Eighty road rollers a year carry a small snow robot on the inside of its rubber tracks. Each runs between two rows of guide horns, 32 mm apart at their roots and 24 mm high, and turns on two sealed 6202 bearings, 35 mm outside and 11 wide, whose axle is fixed in a channel with cheeks 44 mm apart. Two sleeves on the axle have flanges 20 mm across and 30 apart, which bear on the inner rings from outside and keep the bearings in. The channel's lower edges lie 14 mm below the axle and must stay above the horns, and its top plate is 58 mm above the axle; over a bump one roller may carry 600 N, in wet snow, grit and salt at -15 °C. When a track is slackened, a spacer 20 mm across and longer than the roller is wide slides back toward the front roller, until its middle is 55 mm ahead of the axle and 25 above it.

The horns, the channel and the spacer set the size. The radius must exceed 24 + 14 = 38 to keep the channel off the horns, and stay under 58 to clear the top plate and under √(55² + 25²) - 10 = 50.4 to clear the spacer. I take 50, which leaves 12 mm below, 8 above and 0.4 to the spacer. That is tight, but the spacer comes so near only with the track fully slack, when the roller stands still; the roller must not grow. A width of 30 leaves 1 mm to each row of horns, and 3 mm chamfers lead the horns past the rim.

Acetal doesn't rust, takes up little water and needs no coating. It is turned from a billet, as 80 a year would not pay for a mould.

Each face has a bearing seat 11 deep. The seats are 34.9 across, 0.1 under the bearing, because acetal gives way and needs the grip. Between them stays a rib 8 wide with a 29 mm hole, and the outer rings bear against it.

The part in FreeCAD (millimetres):

```python
"""Roller."""

import FreeCAD as App
import Part
from FreeCAD import Vector

EDGE = 0.5  # lead-in chamfer of turned pieces
ROLLER_D = 100
WHEEL_W = 30
WHEEL_EDGE = 3
ROLLER_BEARING = (15, 35, 11, 21.4)
WHEEL_GRIP = 0.1  # acetal seats are this much under the bearing, which lies captive between the rib and a sleeve's flange

d = ROLLER_D
bearing = ROLLER_BEARING

_, outside, width, _ = bearing
r = d / 2
top = WHEEL_W / 2
rib = outside / 2 - 3  # the rib between the outer rings
shoulder = top - width
seat = (outside - WHEEL_GRIP) / 2

# half section, radius and height
section = [
    (rib, -shoulder),
    (rib, shoulder),
    (seat, shoulder),
    (seat, top - EDGE),
    (seat + EDGE, top),
    (r - WHEEL_EDGE, top),
    (r, top - WHEEL_EDGE),
    (r, -top + WHEEL_EDGE),
    (r - WHEEL_EDGE, -top),
    (seat + EDGE, -top),
    (seat, -top + EDGE),
    (seat, -shoulder),
]
points = [Vector(x, 0, z) for x, z in section]
profile = Part.Face(Part.makePolygon(points + points[:1]))
part = profile.revolve(Vector(0, 0, 0), Vector(0, 0, 1), 360)

result = part
Part.show(result)
```
